Where a drone's arm harness, 15 mm thick, passes through the wall of the centre frame, mist and dust must stay out while the harness flexes each time the arm folds. The wall is 4 mm thick with a round hole of 25 mm; from about 35 mm off its outer face a plastic duct, its mouth some 30 mm wide, takes over, and leaves at 4° to the hole's axis on the rear arms but at 19° on the front ones. One design has to serve all four arms, go in by hand and stand sun and crop chemicals, at 120,000 a year.

Two different angles from one piece call for something that bends, so I make a ribbed rubber sleeve. EPDM stands weather and water-based chemicals.

A groove as wide as the wall sits in the 25 mm hole. Behind it a barb stands out 0.8 mm all round, with a tapered lead-in, so the boot pushes in and holds without a ring or glue. A flange of 28 mm closes the front of the hole.

The sleeve reaches 42.6 mm from the wall, about 8 into the duct. Between its ten ribs the wall is only 1.6 to 1.9 mm thick and gives way easily. The bore is at least 20.6 mm, which leaves the harness room to move, and only a 2 mm lip at the free end closes on it, at 13.9 to 14 mm, which a harness of 15 mm stretches by 7 to 8%. A lip of 14.9 to 15 mm would have at most 0.1 mm of squeeze, less than the scatter of a rubber moulding, and couldn't be trusted to keep mist and dust out. The bore widens toward the wall, where the moulding's core draws out.

The part in CadQuery (millimetres):

```python
"""Cable boot. A barb holds it behind the frame's web, and the lip at its free end grips the arm's harness"""

import cadquery as cq

WEB = 4
BOOT_L = 42
BOOT_HOLE = 25
LOOM_D = 15

r = BOOT_HOLE / 2
ribs = [p for z in range(3, BOOT_L - 2, 4) for p in ((12.2, z), (14, z + 1.2), (14, z + 2.4), (12.2, z + 3.6))]
part = (
    cq.Workplane("XZ")
    .polyline([(10.7, -WEB - 2), (r - 0.3, -WEB - 2), (r + 0.8, -WEB), (r, -WEB), (r, 0), (14, 0), (14, 2), *ribs, (12.2, BOOT_L),
               (LOOM_D / 2 - 0.55, BOOT_L), (LOOM_D / 2 - 0.5, BOOT_L - 2), (10.3, BOOT_L - 2)])
    .close()
    .revolve(360, (0, 0), (0, 1))
)

result = part
```
